Our underwater vehicle has an obstacle sonar in its nose that needs a window it can hear through. All sizes run from the nose tip, on the hull's axis. The sonar's case is 110 wide and 95 high, from 122 to 212 mm behind the tip. Its round head, 104 mm across, is centred at 157 mm and ends 91 mm above the axis.

The upper nose shell is 5 mm thick. Its crown line is a quarter ellipse 540 long and 232.5 high, its plan one 480 long and 232.5 wide. Between them its section is an ellipse that swells toward a square, by up to about 2 mm round the window. We'll cut the opening to suit you. A block under the shell rises 15 mm above the axis, from 42 to 97 mm behind the tip; stay off it.

The nose floods, so depth doesn't load the window, but at 6 knots the water presses with 5 kPa. We need 12 a year.

The sound should cross the wall as squarely as possible, whichever way the sonar looks. That asks for a ball round the head. Its radius is 104 mm, drawn out to 118 mm up the brow, and it is centred 117 mm behind the tip and 54 mm above the axis. There it stands about 27 mm proud of the shell. The head's centre lies 40 mm behind the ball's, so the sound meets the wall about 14 degrees off square straight ahead, and about 20 degrees off at 45 degrees to the side.

ABS is close enough to water in density and sound speed to pass most of the sound. It forms over one simple tool, which suits twelve a year. The wall is 3 mm, thinner than the shell, since the flow puts only about 160 N on the whole window.

A flange of the same sheet follows the shell's inner face with 0.2 mm left for adhesive. It laps the opening by about 20 mm, shifted 8 mm up the brow to stay clear of the block. Four M5 screws back up the bond.

The ball's top lies about 5 mm above its rim, so without a vent about 9 ml of air would stay there over the sonar when the nose floods level. A 5 mm hole at its highest point, 131 mm behind the tip and 166 mm above the axis, lets it out.

The part in build123d (millimetres):

```python
"""Dome. Stations (y) run aft from 28 ahead of the nose tip; bearings count from the top toward +X.
The finished part has its origin at the ball's centre: its Z leans 48 degrees forward from upright, its Y runs up the brow."""

import math
from functools import cache
from typing import NamedTuple
from build123d import *

hull_r = 232.5
skin = 5
play = 0.1  # between the skins and what they lie on, and in bonded seams
nose_tip = 28
nose_end = 745
nose_run = {"side": 480, "top": 540, "bottom": 420}  # lengths over which the nose grows to the full radius
cheek_peak, cheek_end, cheek = 430, 720, {"top": 0.24, "bottom": 0.3}  # the section swells toward a square
dome_y, dome_z, dome_tilt, dome_radii = 145, 54, 48, (104, 118)  # a ball, drawn out a little along the brow, that stands 27 proud of it
dome_lap, dome_shift, dome_floor, dome_wall = 20, 8, 21, 3  # its flange lies further up the brow, clear of the block, and is cut off square to the ball's axis, dome_floor above its centre.
vent_d, dome_vent = 5, (159, 166)  # station and height of the ball's highest point, where air would stay over the sonar
CLEAR = {3: 3.4, 4: 4.5, 5: 5.5, 6: 6.6, 8: 9, 10: 11, 12: 13.5}


def sin(degrees):
    return math.sin(math.radians(degrees))


def cos(degrees):
    return math.cos(math.radians(degrees))


def both(bearings):
    return [way * a for a in bearings for way in (1, -1)]


def lifted(places, height):
    return [place * Pos(0, 0, height) for place in places]


def seen_from(place, places):
    return [place.inverse() * other for other in places]


class Drilling(NamedTuple):
    """A hole that runs down the Z of its place, and is drawn out along its Y by slot."""
    at: Location
    d: float
    depth: float
    tap: float = 0
    tap_depth: float = 0
    pitch: float = 0
    sink: float = 0
    ream: bool = False
    flat: bool = False
    point: bool = False
    slot: float = 0


def plain(places, d, depth, **more):
    return [Drilling(place, d, depth, **more) for place in places]


def clear(places, m, depth):
    return plain(places, CLEAR[m], depth)


def drill(holes, lofted=False):
    """Cuts the holes out of the part that is being built. A lofted shell is cut by spline surfaces, like its own."""
    cutters = []
    for h in holes:
        if h.tap:
            side = [(h.tap / 2, 1), (h.tap / 2, -h.tap_depth), (h.d / 2, -h.tap_depth)]
        elif h.sink:
            side = [(h.sink / 2 + 1, 1), (h.d / 2, (h.d - h.sink) / 2)]
        else:
            side = [(h.d / 2, 1)]
        corners = [(r, 0, z) for r, z in [(0, -h.depth - 0.3 * h.d * h.point), (h.d / 2, -h.depth), *side[::-1], (0, 1)]]
        half = Face(Wire.make_polygon(corners))
        if h.slot:
            end = Pos(0, h.slot / 2) * (Solid.revolve(half, 180, Axis.Z) + Solid.extrude(half, (0, -h.slot, 0)))
        cutters.append(h.at * (end + Rot(0, 0, 180) * end if h.slot else Solid.revolve(half, 360, Axis.Z)))
    add([cutter.transform_geometry(Matrix()) for cutter in cutters] if lofted else cutters, mode=Mode.SUBTRACT)


def nose_point(y, bearing):
    half = "top" if cos(bearing) >= 0 else "bottom"
    wide, high = (hull_r * math.sqrt(1 - (1 - min((y - nose_tip) / nose_run[k], 1)) ** 2) for k in ("side", half))
    swell = sin(90 * (y - nose_tip) / (cheek_peak - nose_tip)) if y < cheek_peak else cos(90 * min((y - cheek_peak) / (cheek_end - cheek_peak), 1))
    full = 1 + (2 ** (0.5 - 1 / (2 + cheek[half] * swell ** 2)) - 1) * sin(2 * bearing) ** 2
    return Vector(wide * full * sin(bearing), y, high * full * cos(bearing))


def on_surface(surface, y, bearing, inset=0):
    """The point that lies inset under the surface, and the normal there."""
    along, around = surface(y + 0.01, bearing) - surface(y - 0.01, bearing), surface(y, bearing + 0.01) - surface(y, bearing - 0.01)
    normal = around.normalized().cross(along.normalized()).normalized()
    return surface(y, bearing) - normal * inset, normal


def on_nose(y, bearing):
    point, normal = on_surface(nose_point, y, bearing)
    return Plane(point, z_dir=normal).location


def lofted(surface, stations, inset, seam):
    sections = []
    for y in stations:
        points = [on_surface(surface, y, seam + 7.5 * k, inset)[0] for k in range(48)]
        if y in (stations[0], stations[-1]):
            points = [Vector(p.X, points[0].Y, p.Z) for p in points]
        sections.append(Wire([Edge.make_spline(points, periodic=True, parameters=list(range(49)))]))
    return Solid.make_loft(sections)


@cache
def nose_body(inset, side):
    """The nose, inset under its skin, for pieces of the upper (1) or lower (-1) side."""
    run = nose_end + 35 - nose_tip
    return lofted(nose_point, [nose_tip + run * (1 - cos(1 + 89 * k / 35)) for k in range(36)], inset, 90 + 90 * side)


dome_place = Pos(0, dome_y, dome_z) * Rot(dome_tilt, 0, 0)
dome_screws = [on_nose(y, a) for y, bearing in ((198, 13), (133, 48)) for a in both([bearing])]


@cache
def dome_ball(inset):
    """In the dome's own frame: Z is its axis, Y runs up the brow."""
    with BuildPart() as ball:
        with BuildSketch(Plane((0, 0, 0), (0, 0, -1), (1, 0, 0))):
            Ellipse(*[r - inset for r in dome_radii])
            split(bisect_by=Plane.YZ)
        revolve(axis=Axis.Y)
    return ball.part


def brow(inset):
    return dome_place.inverse() * nose_body(inset, 1)


@cache
def dome_plan(grow):
    """The line on which the ball passes the shell's inner face, seen along its axis."""
    edge = (dome_ball(0) - brow(skin)).faces().sort_by(SortBy.AREA)[-1].outer_wire()
    spots = [Vector(p.X, p.Y) for p in (edge @ (k / 24) for k in range(24))]
    with BuildSketch() as sketch:
        with BuildLine():
            Spline(*sorted((p + p.normalized() * grow for p in spots), key=lambda p: math.atan2(p.Y, p.X)), periodic=True)
        make_face()
    return sketch.sketch


dome_inset = skin + 2 * play
dome_holes = (clear(seen_from(dome_place, lifted(dome_screws, -dome_inset)), 5, dome_wall + 1)
              + plain(seen_from(dome_place, [Pos(0, *dome_vent)]), vent_d, dome_wall + 1))


def dome_flange():
    return Pos(0, dome_shift, dome_floor) * dome_plan(dome_lap)


@cache
def make_dome():
    """Acoustic window of the avoidance sonar: a ball that bulges through the brow, on a flange that is bonded and screwed under the shell."""
    with BuildPart() as dome:
        extrude(dome_flange(), 160, dir=(0, 0, 1))
        add(brow(dome_inset) + dome_ball(0), mode=Mode.INTERSECT)
        add(brow(dome_inset + dome_wall) + dome_ball(dome_wall), mode=Mode.SUBTRACT)
        drill(dome_holes, lofted=True)
    return dome.part


result = make_dome()
```
